A toy's gear train needs a slip clutch, and this part passes the clutch's torque to a 3 mm hexagon steel shaft: 0.1 N m as a rule, 0.2 N m if the grease is gone. It also carries the upright shaft on a fixed rib; heights count from just above that rib. In the rib's 6.2 mm hole runs a 6 mm journal, part of a gear pressed on the same shaft: it ends at height 0, right under this part, and a clip on the shaft below that gear backs both against the spring. A coil spring, 9 mm outside and 7.2 mm inside, stands 5.9 mm long between this part and a clutch disc, and pushes with up to 25 N. The disc is 12 mm across and has three lugs, 3 mm wide and 1.8 mm thick, that reach out to 7.3 mm radius; its back, recessed 0.5 mm over 9.2 mm diameter for the spring, lies at 6.6 mm and drops to 6.1 mm whenever it slips. A gear turns above 9.1 mm. The yearly quantity is 200,000.

If the disc slid on the shaft itself, torque would jam it against the hexagon. I let it slide in a slotted cup at a larger radius: 0.1 N m over three lugs at about 6.8 mm is only 5 N each.

- The cup is 12.4 mm inside for the 12 mm disc and about 14.7 mm outside. Its rim ends at 8.5 mm, 0.6 mm under the gear.
- The slots are 3.2 mm wide and start at 5.8 mm, below the disc's lowest position. Their mouths flare for assembly.
- A 1.2 mm flange seats the spring and rests on the rib.
- A sleeve 6.4 mm across centres the spring and lengthens the grip on the shaft to about 6 mm. Its hexagon is 2.97 mm across flats, a press fit.

Acetal runs on the rib and against the lugs. The piece is injection moulded with cup, slots and sleeve all open upward, so no slide is needed. The gate is on the flange's rim, which touches nothing.

The model, in CadQuery:

```python
"""Clutch hub. Pressed on 6 mm of the hexagon; its flange seats the spring and carries the shaft on the gearbox's rib, and its slotted cup takes the clutch's lugs."""

import math
import cadquery as cq

GAP = 0.2                   # running clearance of mouldings
PRESS = 0.03                # interference of the hub on the hexagon: 1 % strain; the journal under the hub holds it along the shaft
SLIGHT = 0.55
HEX = 3
LEAD_IN = 0.3
BEARING_RIB = (68, 69.3)
HUB, HUB_Z, HUB_FLANGE = 6, BEARING_RIB[1] + GAP / 2, 1.2       # the main shaft's journal in the gearbox; the clutch's hub stands on it
CLUTCH_SPRING = (0.9, 9, 5.9, 10.4)
SPRING_SEAT, CLUTCH_T, CLUTCH_R = 0.5, 2.5, 6
CLUTCH_Z = HUB_Z + HUB_FLANGE + CLUTCH_SPRING[2] - SPRING_SEAT
CUP_R, CLUTCH_LUGS, CLUTCH_LUG = 7.3, 3, 3
DOG = 0.5


def tan(angle):
    return math.tan(math.radians(angle))


def turned(profile):
    """A profile of radius and height, revolved about the Z axis."""
    return cq.Workplane("XZ").polyline(profile).close().revolve(360, (0, 0), (0, 1))


clutch, inner = CLUTCH_Z - HUB_Z, CLUTCH_R + GAP
rim = clutch + CLUTCH_T - DOG - GAP / 2
top = clutch - GAP
post_r = HUB / 2 + GAP - (top - HUB_FLANGE) * tan(SLIGHT)

# cup, flange and post
hub = turned([
    (0, 0), (CUP_R + 0.1, 0), (CUP_R, rim), (inner + LEAD_IN, rim), (inner, rim - LEAD_IN), (inner - 0.07, HUB_FLANGE),
    (HUB / 2 + GAP, HUB_FLANGE), (post_r, top - LEAD_IN), (post_r - LEAD_IN, top), (0, top),
])

# slots for the clutch's lugs, flared at the rim
width, low = CLUTCH_LUG + GAP, clutch - DOG - 1.5 * GAP
slot = cq.Workplane("XY", origin=(CUP_R - 1, 0, low)).rect(3, width).extrude(rim - low)
flare = (
    cq.Workplane("XY", origin=(CUP_R - 1, 0, rim - LEAD_IN))
    .rect(3, width)
    .workplane(offset=LEAD_IN)
    .rect(3 + 2 * LEAD_IN, width + 2 * LEAD_IN)
    .loft(ruled=True)
)
for angle in range(0, 360, 360 // CLUTCH_LUGS):
    hub = hub.cut(slot.rotate((0, 0, 0), (0, 0, 1), angle))
    hub = hub.cut(flare.rotate((0, 0, 0), (0, 0, 1), angle))

# hexagonal bore with its lead-in
bore = cq.Workplane("XY", origin=(0, 0, -1)).polygon(6, 2 * (HEX - PRESS) / math.sqrt(3)).extrude(13)
lead_in = turned([(0, top), (2, top), (2 - 2 * LEAD_IN * tan(40), top - 2 * LEAD_IN), (0, top - 2 * LEAD_IN)])
hub = hub.cut(bore).cut(lead_in)

result = hub
```
